Riders of different heights share this delivery bicycle, so the post that carries its saddle must rise by at least 100 mm from its lowest setting. Along the seat tube from the bracket's axis, a slit lug with a 25.55 mm bore grips the post from 528 to 556 mm, and below it the tube's 25.6 mm bore is free down to the bracket. At the lowest setting the saddle's clamp, also 25.55 mm in bore, grips it from 562 to 588 mm. With the saddle raised by 100 mm, the rider's 1,000 N acts up to 105 mm behind the point where the post leaves the lug. It is handled often and stands in the rain; 2,000 a year.

The bores fit a standard 25.4 mm post. I make it from S355 tube with a 2 mm wall and chrome it, since paint would scrape off each time the saddle is moved.

The raised saddle bends it by 1,000 N × 105 mm = 105 Nm. On a section modulus of 798 mm³ that is 132 MPa, against 355 MPa.

It is 226 mm long, from 365 to 591 mm. At the lowest setting 191 mm is inside the frame. Raised by 100 mm it still has 91 mm there, and at 125 mm it has 66 mm, about two and a half diameters. The top stands 3 mm above the saddle's clamp, so the clamp grips over its full height.

Without a mark for its least insertion, a rider could raise the post until too little is left in the lug to hold the saddle. So after chroming I have a permanent line etched round the outside 66 mm above its foot, marked as the minimum insertion, which must never show above the lug. The etching stays within the plating, so it neither lets rust in nor notches the tube where it bends most. The line allows a rise of 125 mm; even if the lever grew by the whole extra 25 mm, 130 Nm would give 163 MPa.

The tube is sawn, and both outer edges get a 0.5 mm chamfer so that the post enters the bores without scraping them.

The part in CadQuery (millimetres):

```python
"""Seat post."""

import cadquery as cq

POST_D, POST_WALL, POST_FOOT, POST_TOP = 25.4, 2, 365, 591  # 1 in seat post
# Etched after chroming, within the plating: the minimum-insertion line round the outside, 66 above the foot

result = (
    cq.Workplane("XY", origin=(0, 0, POST_FOOT))
    .circle(POST_D / 2)
    .extrude(POST_TOP - POST_FOOT)
    .edges("%CIRCLE")
    .chamfer(0.5)
    .faces(">Z")
    .workplane()
    .hole(POST_D - 2 * POST_WALL)
)
```
